A three-member ball slide carries one side of a 30 kg server chassis. This is its fixed, outermost member. Sizes run from its back face, front end and centre line.
- Two rows of 4.5 mm balls, centres 17.8 mm off centre and 5.95 from the back; up to 110 N on one ball.
- The middle member, 587 long, starts flush at the front. Its floor passes 3.15 from the back over the central 13 mm.
- Each ball row's plastic strip (16.55 to 18.75 off centre, 2.55 to 10.55 from the back) must stop 8 mm behind the front, against 125 N.
- A 9 mm high rubber bumper, centred at 591.6, clips onto an upright through a 1.2 x 13.3 slot that widens to 14.5 in its top 2.5 mm.
- Bracket channels, 43 inside and 1.5 thick, lie over the back, held by M4 x 4 screws at 9, 125, 472 and 578.
- The chassis wall is 12.7 from the back.
- Indoors; 40,000 a year.

The section is constant, but the ends and the web need a lot of detail. I pierce, tap and form it from 1.2 mm DC01 in a progressive die, then zinc plate it. The length is 600 mm, to hold the middle member and the bumper behind it.

The legs end in raceways of 2.3 mm radius, just over the ball's 2.25. The outside height is 42.5, which leaves 0.25 mm a side in the bracket channels.

Over the first 8 mm the lips turn inward, across the path of the strips, and stop them. At the rear a tab bends up from the web. Its neck is 13.3 wide and its head 14.5, so the bumper snaps under the head.

A 1.2 mm web holds under two turns of M4 thread. Drawn collars add 1.3 mm, so the 4 mm screws end flush after the 1.5 mm bracket, and 0.65 mm remains below the middle member. The web also has five tongues and a row of holes and slots.

The part in FreeCAD (millimetres):

```python
"""Outer member."""

import FreeCAD as App
import Part
from FreeCAD import Vector
from math import cos, radians, sin

LENGTH, HEIGHT = 600, 42.5
DEEP = 12.7
T, R = 1.2, 0.6  # strip and its tightest inside radius
BALL, RACE, LIP = 4.5, 2.3, 1.3  # ball, radius of a raceway, flat beyond it
FLANK, SHOULDER = 30, 70  # wrap of a raceway to each side; slope of the outer member's legs
flank = radians(FLANK)
shoulder = radians(SHOULDER)
TIGHT, EASY, ROUND = R + T / 2, T + T / 2, RACE + T / 2  # radii in the middle of the strip
ROOT_Z = TIGHT + (TIGHT + ROUND) * sin(flank)
SEAT = RACE - BALL / 2  # the balls touch the bare raceways, and the zinc preloads them; they are graded to suit each lot
OUTER_ROW_Y = HEIGHT / 2 - T - RACE + SEAT
INNER_ROW_Z = DEEP - T / 2 - ROOT_Z
OUTER_ROW_Z = INNER_ROW_Z - 2 * ROUND * sin(flank)
SLOPE = (OUTER_ROW_Z - T / 2 - EASY - (ROUND - EASY) * cos(shoulder)) / sin(shoulder)
OUTER_WEB = OUTER_ROW_Y - SEAT + (ROUND - EASY) * sin(shoulder) - SLOPE * cos(shoulder)
OUTER_RUN = [OUTER_WEB, (SHOULDER, T), SLOPE, (90 + FLANK - SHOULDER, RACE), LIP]
HOLE, SLOT, BIG_HOLE = 4.5, 9.5, 6.4  # M4 clearance holes and slots
TONGUES = [(37, -1), (165, 1), (261, 1), (387, 1), (514, 1)]  # big hole, and the way to the tongue's root
TONGUE_W, TONGUE_TIP, TONGUE_ROOT, TONGUE_CUT = 13, 15, 17, 3.6
TONGUE_HOLE, TONGUE_SLOT = 9, 11
OUTER_HOLES, OUTER_SLOTS = [59, 220, 347], [72]
SCREWS = [9, 125, 472, 578]
SCREW_D = 4
COLLAR_H = 1.3
STOP_L, STOP_RUN = 8, [(90 - FLANK, R), 1.7]  # the lips' front ends turn in and stop the retainers
TAB_X, TAB_W, TAB_H, REAR_NOTCH = 591, 14.5, 10.2, 21
TAB_NECK, TAB_HEAD = 13.3, 2.5  # the bumper snaps in under the tab's head


def line(start, end):
    return Part.LineSegment(start, end).toShape()


def section(run, t=T):
    """Half of a symmetric strip of thickness t, with the underside of its middle on the Y axis."""
    outer, inner, way = Vector(0, 0, 0), Vector(0, 0, t), 0
    start = line(outer, inner)
    inner_edges, outer_edges = [], []
    for step in run:
        if isinstance(step, tuple):
            turn, r = radians(step[0]), step[1]
            centre = inner + (inner - outer) * (r / t)
            spokes = [Vector(0, sin(a), -cos(a)) for a in (way, way + turn / 2, way + turn)]
            inside = [centre + spoke * r for spoke in spokes]
            outside = [centre + spoke * (r + t) for spoke in spokes]
            inner_edges.append(Part.Arc(*inside).toShape())
            outer_edges.append(Part.Arc(*outside).toShape())
            inner, outer, way = inside[-1], outside[-1], way + turn
        else:
            ahead = Vector(0, cos(way), sin(way)) * step
            inner_edges.append(line(inner, inner + ahead))
            outer_edges.append(line(outer, outer + ahead))
            inner, outer = inner + ahead, outer + ahead
    return Part.Face(Part.Wire([start] + inner_edges + [line(inner, outer)] + outer_edges[::-1]))


def rail(run, length):
    """A symmetric strip, extruded from the front end."""
    half = section(run).extrude(Vector(length, 0, 0))
    return half.fuse(half.mirror(Vector(0, 0, 0), Vector(0, 1, 0))).removeSplitter()


def angle(long, high, t=T, r=R):
    """A strip that comes along the X axis and turns up, with its outside corner at the origin."""
    sag = 1 - sin(radians(45))
    upright = Part.makePolygon(
        [Vector(0, 0, r + t), Vector(0, 0, high), Vector(-t, 0, high), Vector(-t, 0, t + r)]
    )
    inside = Part.Arc(
        Vector(-t, 0, t + r), Vector(-t - r * sag, 0, t + r * sag), Vector(-t - r, 0, t)
    )
    foot = Part.makePolygon(
        [Vector(-t - r, 0, t), Vector(-long, 0, t), Vector(-long, 0, 0), Vector(-r - t, 0, 0)]
    )
    outside = Part.Arc(
        Vector(-r - t, 0, 0), Vector(-(r + t) * sag, 0, (r + t) * sag), Vector(0, 0, r + t)
    )
    return Part.Face(Part.Wire(upright.Edges + [inside.toShape()] + foot.Edges + [outside.toShape()]))


def loop(arcs):
    """A face in the XY plane, bounded by arcs (x, y, radius, start, end) and the lines that join them."""
    curves = [
        [Vector(x + r * cos(radians(a)), y + r * sin(radians(a)), 0) for a in (start, (start + end) / 2, end)]
        for x, y, r, start, end in arcs
    ]
    edges = []
    for i, points in enumerate(curves):
        edges += [line(curves[i - 1][-1], points[0]), Part.Arc(*points).toShape()]
    return Part.Face(Part.Wire(edges))


def tongue_cut():
    """The U that frees a tongue of the outer member's web."""
    y = (TONGUE_W + TONGUE_CUT) / 2
    tip, root = -TONGUE_TIP - TONGUE_CUT / 2, TONGUE_ROOT - TONGUE_CUT / 2
    r = TONGUE_CUT / 2 + R
    return loop(
        [
            (root, y, TONGUE_CUT / 2, -90, 90),
            (tip + r, y - r, r + TONGUE_CUT / 2, 90, 180),
            (tip + r, -y + r, r + TONGUE_CUT / 2, 180, 270),
            (root, -y, TONGUE_CUT / 2, -90, 90),
            (tip + r, -y + r, R, 270, 180),
            (tip + r, y - r, R, 180, 90),
        ]
    ).extrude(Vector(0, 0, T))


def slot(x):
    reach = (SLOT - HOLE) / 2
    return loop([(x + reach, 0, HOLE / 2, -90, 90), (x - reach, 0, HOLE / 2, 90, 270)]).extrude(Vector(0, 0, T))


def on_axis(places, d, h, z=0):
    return [Part.makeCylinder(d / 2, h, Vector(x, 0, z)) for x in places]


outer = rail(OUTER_RUN, LENGTH).fuse(rail(OUTER_RUN + STOP_RUN, STOP_L)).removeSplitter()

for x, way in TONGUES:
    cut = tongue_cut()
    cut.rotate(Vector(0, 0, 0), Vector(0, 0, 1), 90 - 90 * way)
    cut.translate(Vector(x, 0, 0))
    outer = outer.cut(cut)

holes = OUTER_HOLES + [x - way * TONGUE_HOLE for x, way in TONGUES]
slots = OUTER_SLOTS + [x + way * TONGUE_SLOT for x, way in TONGUES]
outer = outer.cut(on_axis([x for x, way in TONGUES], BIG_HOLE, T))
outer = outer.cut(on_axis(holes, HOLE, T))
outer = outer.cut([slot(x) for x in slots])
outer = outer.cut(Part.makeBox(LENGTH, REAR_NOTCH, T, Vector(TAB_X - R - T, -REAR_NOTCH / 2, 0)))

tab = angle(R + 3 * T, TAB_H).extrude(Vector(0, TAB_NECK, 0))
tab.translate(Vector(TAB_X + T, -TAB_NECK / 2, 0))
head = Part.makeBox(T, TAB_W, TAB_HEAD, Vector(TAB_X, -TAB_W / 2, TAB_H - TAB_HEAD))
top_corners = [
    e
    for e in head.Edges
    if e.BoundBox.XLength > T / 2 and all(v.Z > TAB_H - TAB_HEAD / 2 for v in e.Vertexes)
]
head = head.makeFillet(T, top_corners)
outer = outer.fuse(tab).fuse(head).removeSplitter()

outer = outer.fuse(on_axis(SCREWS, SCREW_D + T, COLLAR_H, T))
outer = outer.cut(on_axis(SCREWS, SCREW_D, T + COLLAR_H))

result = outer.removeSplitter()
Part.show(result)
```
